The steering handle of a pallet truck stands on a column that swivels in this housing. Heights count from the top of an 8 mm bracket plate, which has a 72.5 mm bore and four 6.6 mm holes on an 88 mm circle, 45° off the rear and the sides. The column's 30 mm journal runs in two 6006 bearings (55 mm outside, 13 mm wide), between the column's collar at +10 mm and an angle encoder at -75 mm, which has two M4 screws on a 64 mm circle, left and right. A worker may pull with 300 N, 490 mm above the upper bearing. A 10 mm pin in the column, which is 65 mm across there, reaches 43.5 mm from the axis; at +21 mm and pointing to the rear when straight, it must be stopped at 90° each way. A rubber boot with a 101 mm cuff grips the top; 150 are needed a year.

The bearings should sit as far apart as the space allows. The housing fills all 85 mm between collar and encoder, with a bearing in each end, so their middles are 72 mm apart. The 300 N pull then loads the upper one with 300 x 562/72 = 2.3 kN.

It is turned from S355 bar. Both seats are 54.98 mm for a tight fit, and a 49 mm bore between them leaves a shoulder for each bearing. The 72 mm body drops through the bracket. A flange 104 mm across and 10 mm thick rests on top, tapped M6 for four screws from below; its rim stretches the boot's cuff by 3 mm.

Two 10 mm holes in the flange hold the stop pins, 42 mm from the axis. They stand 104° from the rear, because two 10 mm pins touch 14° before their centres meet. The lower face has two M4 threads for the encoder.

The model, in CadQuery:

```python
"""Tiller housing. z counts from the truck's floor, with the top of the bracket plate at 810; y points to the rear."""

from math import asin, cos, radians, sin
import cadquery as cq

SIDES = (-1, 1)

BEARING_6006 = (30, 39, 55, 13)
EDGE = 0.5
TILLER_SEAT = BEARING_6006[2] - 0.02
STOP_PIN_D = 10
SWIVEL_RANGE = 90
HOUSING_D, HOUSING_BORE, HOUSING_FLANGE_D, HOUSING_LOW, HOUSING_SEAT, HOUSING_TOP = 72, 49, 104, 735, 810, 820
SWIVEL_STOP_R = 42
SWIVEL_STOP_ANGLE = radians(SWIVEL_RANGE) + asin(STOP_PIN_D / SWIVEL_STOP_R)
SWIVEL_STOPS = [(s * SWIVEL_STOP_R * sin(SWIVEL_STOP_ANGLE), SWIVEL_STOP_R * cos(SWIVEL_STOP_ANGLE)) for s in SIDES]

seat, width = TILLER_SEAT, BEARING_6006[3]

# (diameter, z) points
profile = [
    (seat + 2 * EDGE, HOUSING_LOW),
    (HOUSING_D - 2 * EDGE, HOUSING_LOW),
    (HOUSING_D, HOUSING_LOW + EDGE),
    (HOUSING_D, HOUSING_SEAT),
    (HOUSING_FLANGE_D, HOUSING_SEAT),
    (HOUSING_FLANGE_D, HOUSING_TOP),
    (seat + 2 * EDGE, HOUSING_TOP),
    (seat, HOUSING_TOP - EDGE),
    (seat, HOUSING_TOP - width),
    (HOUSING_BORE, HOUSING_TOP - width),
    (HOUSING_BORE, HOUSING_LOW + width),
    (seat, HOUSING_LOW + width),
    (seat, HOUSING_LOW + EDGE),
]

top = cq.Workplane("XY", origin=(0, 0, HOUSING_TOP))
bottom = cq.Workplane("XY", origin=(0, 0, HOUSING_LOW))
flange_t = HOUSING_TOP - HOUSING_SEAT

result = (
    cq.Workplane("XZ")
    .polyline([(d / 2, z) for d, z in profile])
    .close()
    .revolve(360, (0, 0, 0), (0, 1, 0))
    # bracket screws
    .copyWorkplane(top)
    .polarArray(88 / 2, 45, 360, 4)
    .hole(6, flange_t)
    # swivel stop pins
    .copyWorkplane(top)
    .pushPoints(SWIVEL_STOPS)
    .hole(STOP_PIN_D, flange_t)
    # angle sensor screws
    .copyWorkplane(bottom)
    .pushPoints([(s * 64 / 2, 0) for s in SIDES])
    .circle(4 / 2)
    .cutBlind(11)
)
```
